Under the valve of an air filter-regulator, one removable part must hold the filter, guide the valve and keep collected water calm. Heights count from the housing's ceiling. An M14 x 1 thread goes up 6 mm to a shoulder with a 12.6 mm bore above. Below the ceiling come a vane ring, 6 mm high with a 14.4 mm bore, then a porous tube 19 x 15 x 22 mm, both to be clamped and centred. The valve's 5.7 mm tail hangs from a 9 mm head, whose underside is at +10.5 mm, ends at +2 mm and moves down 1.5 mm with the head; its 4 x 1.2 mm O-ring sits in a 4 mm groove at +4.5 mm. A spring, 5.4 mm across, stands under it down to -8 mm, in a space closed to the filtered air. That air needs 31 mm² clear up to the valve. The bowl around is 26 mm wide. Users remove the part by hand; 50,000 a year.

Air, valve and filter all meet on one axis, so the plug is a stem with rings round it. Acetal slides well against the O-ring and moulds the whole shape, thread included, in one piece.

The stem holds a 6 mm guide bore, which squeezes the O-ring by about 17%. A 2 mm floor closes it under the spring. Four spokes join the stem to the threaded ring and leave about 35 mm² between them, more than the valve needs.

The threaded ring is 8 mm long. Six millimetres screw home against the shoulder, so the filter tube is always nipped by 0.3 mm however hard the plug is turned. The other two centre the vane ring.

At the bottom a 23.6 mm disc with a skirt shields the water and leaves 1.2 mm at the bowl's wall for it to run down. Two wings below give fingers a hold.

The model, in build123d:

```python
"""Baffle plug. Its z = 0 is the disc's top, on which the filter tube stands, 27.7 mm below the housing's ceiling.
CEILING, GUIDE_TOP, GUIDE_FLOOR and the names in _Z count from the port axis, 19 mm above that ceiling."""

from math import radians, tan
from build123d import *

DRAFT = 0.6
WALL = 2
PLAY = 0.2  # between mouldings
LEAD_IN = 0.8
CEILING = -19
BITE = 0.2
SEAT_Z = -6
FACE_T = 1.2
GUIDE_D = 6
TAIL_SEAL_AT = 7.5
ROD_Z = SEAT_Z + BITE
POPPET_Z = ROD_Z - FACE_T
BAFFLE_THREAD = 14
BAFFLE_THREAD_L = 8
STEM_R = 4.2
GUIDE_TOP = -10.5
GUIDE_FLOOR = -27
BAFFLE_R, BAFFLE_SKIRT, BAFFLE_RING_R, WING_H = 11.8, 4.5, 5.6, 11
VANE_RING_H = 6
CARTRIDGE_BORE = 15
CARTRIDGE_L = 22
CARTRIDGE_NIP = 0.3
BAFFLE_RING_Z = CEILING - 2  # what stands out of the body centres the vane ring
VANE_Z = CEILING - VANE_RING_H
BAFFLE_Z = VANE_Z - CARTRIDGE_L + CARTRIDGE_NIP


def lean(height, angle=DRAFT):
    """What the draft takes off a wall of this height."""
    return abs(height) * tan(radians(angle))


def level(z, x=0, y=0):
    return Plane((x, y, z))


def revolved(profile, plane=Plane.XY, mode=Mode.ADD):
    """Revolves (radius, height) points about the plane's normal; a third number rounds that corner."""
    with BuildSketch(Plane(plane.origin, plane.x_dir, -plane.y_dir)) as section:
        Polygon(*[point[:2] for point in profile], align=None)
        for r, z, radius in (point for point in profile if len(point) == 3):
            fillet(section.vertices().sort_by_distance((r, z))[0], radius)
    revolve(section.sketch, Axis(plane.origin, plane.z_dir), mode=mode)


def block(x0, x1, y0, y1, start, stop, mode=Mode.ADD, corner=0.8):
    """An upright drafted block with round corners, widest at its start."""
    with BuildSketch(level(start, (x0 + x1) / 2, (y0 + y1) / 2)) as outline:
        RectangleRounded(abs(x1 - x0), abs(y1 - y0), corner)
    extrude(outline.sketch, stop - start, taper=DRAFT, mode=mode)


top, floor, thread = GUIDE_TOP - BAFFLE_Z, GUIDE_FLOOR - BAFFLE_Z, BAFFLE_RING_Z - BAFFLE_Z
pilot, guide, seal = (CARTRIDGE_BORE - PLAY) / 2, GUIDE_D / 2, POPPET_Z - TAIL_SEAL_AT - BAFFLE_Z
with BuildPart() as plug:
    revolved([(0, floor - WALL), (guide - 0.7, floor - WALL), (guide - 0.4, -0.5), (pilot - WALL, -0.5), (pilot - 1.5, -WALL), (BAFFLE_R - 2.5, -WALL),
              (BAFFLE_R - 1.5, -BAFFLE_SKIRT), (BAFFLE_R, -BAFFLE_SKIRT), (BAFFLE_R, 1.5 - BAFFLE_SKIRT), (BAFFLE_R - 1.5, 0), (pilot, 0), (pilot - 0.1, 1.3), (STEM_R, 1.5),
              (STEM_R, thread), (STEM_R - lean(top - thread), top), (guide + 0.3, top), (guide + lean(top - seal), top - LEAD_IN), (guide - lean(seal - floor), floor), (0, floor)])
    with BuildSketch(level(thread)), PolarLocations((STEM_R + BAFFLE_RING_R) / 2, 4, 45):  # clean air rises between these spokes
        Rectangle(2.4, 1.4)
    extrude(amount=BAFFLE_THREAD_L, taper=DRAFT)
    revolved([(BAFFLE_RING_R, 0), (BAFFLE_THREAD / 2, 0), (BAFFLE_THREAD / 2, BAFFLE_THREAD_L), (BAFFLE_RING_R + lean(BAFFLE_THREAD_L), BAFFLE_THREAD_L)], level(thread))
    for side in (-1, 1):  # wings to turn it by
        block(side * guide, side * (BAFFLE_R - 1.8), -1.1, 1.1, -0.5, -WING_H)

result = plug.part
```
